- Purpose: cover a fitter's access hole in the top deck of a handling arm's turret, so that scrap and dripping oil stay off the cables below.
- The deck is milled flat. The hole is 128 x 80 mm with 10 mm corners, and its short sides bow out by 1.5 mm.
- Four M5 threads, 10 mm deep, lie at ±71 and ±47 mm from the hole's centre.
- Free deck round that centre: 170 x 125 mm. A bolted foot and a lifting eye stand beyond it.
- A fitter may lean on it with 200 N.
- It is opened for cable work only. The space below is not sealed elsewhere, so it need not be watertight.
- 300 a year.

This is a splash and scrap cover, so a flat plate on the milled deck is enough, without a gasket or a folded rim.

The hand load sets the thickness. Taking an 80 mm wide strip across the 80 mm span, 200 N in the middle gives 4 N m, and 2 mm of steel sees about 75 MPa. That is a third of the yield of S235, so thicker sheet would bring nothing.

At 158 x 110 mm the plate overlaps the hole by 15 mm on the long sides and 13.5 mm at the bowed ends. It leaves 8 mm from each screw's centre to the edge and stays inside the free deck. The corners have a 10 mm radius, so they do not catch a sleeve.

The laser cuts the outline and the four 5.5 mm holes in one go, and nothing is left to fold or tap.

The model, in build123d:

```python
"""Hatch lid."""

from build123d import *

CUT = Mode.SUBTRACT
CLEAR = {3: 3.4, 4: 4.5, 5: 5.5, 6: 6.6, 8: 9, 10: 11}


def corners(x, y, at=(0, 0)):
    return [(at[0] + a * x, at[1] + b * y) for a, b in ((1, 1), (-1, 1), (-1, -1), (1, -1))]


HATCH_LID = (158, 110)
HATCH_T = 2
HATCH_SPOTS = corners(HATCH_LID[0] / 2 - 8, HATCH_LID[1] / 2 - 8)


def plate_with_holes(size, r, thickness, holes, windows=()):
    with BuildPart() as plate:
        with BuildSketch():
            RectangleRounded(*size, r)
            for d, spots in holes:
                with Locations(*spots):
                    Circle(d / 2, mode=CUT)
            for window, corner, spots in windows:
                with Locations(*spots):
                    RectangleRounded(*window, corner, mode=CUT)
        extrude(amount=thickness)
    return plate.part


HATCH_CUTS = (HATCH_LID, 10, HATCH_T, [(CLEAR[5], HATCH_SPOTS)], [])

result = plate_with_holes(*HATCH_CUTS)
```
